A folding aircraft needs 120 of these pivots a year, for its arm hinges and their latches. Each crosses a fork that is 36 mm over its outer faces, with 3.9 mm cheeks and 5 mm reamed bores. In the latches, two hooks 4 mm thick turn on it, with their outer faces 27.8 mm apart, and each pulls sideways with 900 N when an arm rebounds. It must come out in the workshop with hand tools, and there is room for 3 mm beyond the fork on either side.

Bending settles the steel. Each hook's 900 N acts 4.15 mm from the middle of its cheek, which makes 3.7 N m. On a 4.96 mm shank that is 312 MPa. Annealed 304 stainless yields at about 210 MPa and would stay bent, so the pin is turned from 42CrMo4 and nickel plated.

The shank has 0.04 mm of play in the 5 mm bores. An 8 mm head, 1.5 mm thick, stops it on one side. On the other a 4 mm groove takes a standard E-clip, which pulls off with pliers. The groove starts 0.1 mm outside the fork, so the pin isn't pinched and the weakened section lies beyond the bending. The end stands 2.2 mm out of the fork, and its 0.4 mm chamfer leads it through the bores.

The part in OpenSCAD (millimetres):

```openscad
// Hinge pin.

$fn = 96;

lead_in = 0.4;  // chamfer on the pin's end
base_w = 36;
pin_bore = 5;
pin_play = 0.04;
pin_head_d = 8;
pin_head_t = 1.5;
pin_end = 1.35;
clip_groove_d = 4;
clip_groove_w = 0.75;
clip_play = 0.1;

function pin_length(grip) = grip + clip_play + clip_groove_w + pin_end;

grip = base_w;

r = (pin_bore - pin_play) / 2;
groove = grip + clip_play;
length = pin_length(grip);
land = groove + clip_groove_w;

rotate_extrude()
    polygon([
        [0, -pin_head_t],
        [pin_head_d / 2, -pin_head_t],
        [pin_head_d / 2, 0],
        [r, 0],
        [r, groove],
        [clip_groove_d / 2, groove],
        [clip_groove_d / 2, land],
        [r, land],
        [r, length - lead_in],
        [r - lead_in, length],
        [0, length]
    ]);
```
